Where two live straps pass through a steel shelf, an insulating piece on top of the shelf must keep them from wandering to the edge of its window, 142 x 29 mm. Measured from the window's centre, the straps are 42 x 3 mm at x = ±36.5 mm, and in one bay of five 24 x 3 mm, crossing about 44 mm either side of centre; they carry 125 A continuously and need 9.5 mm of air to steel, and the wide ones are poked through at a tilt of 16 degrees and then swung upright. The shelf has pilot holes for 4.8 mm tapping screws at x = ±80 mm, and a bracket stands on it 33 mm in front of the centre; five per cabinet make 10,000 a year.

Nothing here needs a third dimension, so the throat is a flat plate of flame-retardant polycarbonate, 2 mm thick, cut on a steel-rule die. That tool is cheap and ample for 10,000 a year.

Each slot is 45 x 6 mm. A 42 mm strap has 1.5 mm free at each side, and the 24 mm straps of the odd bay fall within the same slots, so one plate serves all five. Tilted by 16 degrees, a strap needs 3 / cos 16° + 2 x tan 16° = 3.7 mm of the 6 mm.

A strap pressed against the long edge of its slot is still 14.5 - 3 = 11.5 mm from the window's steel edge, against the 9.5 required.

The plate measures 176 x 44 mm. It laps the window by 17 mm at the ends, where two 5.5 mm holes take the screws, and by 7.5 mm along the sides.

The model, in CadQuery:

```python
"""Throat. Keeps the load straps off the barrier"""

import cadquery as cq

CLEAR = 5.5
THROAT = (176, 44)
THROAT_T = 2
THROAT_SCREW_X = 80
JAW_X = 36.5
STRAP_T = 3
LOAD_W = 42

windows = (
    cq.Workplane("XY")
    .pushPoints([(-JAW_X, 0), (JAW_X, 0)])
    .rect(LOAD_W + 3, 2 * STRAP_T)
    .extrude(THROAT_T)
    .edges("|Z")
    .fillet(1)
)

throat = (
    cq.Workplane("XY")
    .rect(*THROAT)
    .extrude(THROAT_T)
    .edges("|Z")
    .fillet(4)
    .cut(windows)
    .pushPoints([(-THROAT_SCREW_X, 0), (THROAT_SCREW_X, 0)])
    .circle(CLEAR / 2)
    .cutThruAll()
)

result = throat
```
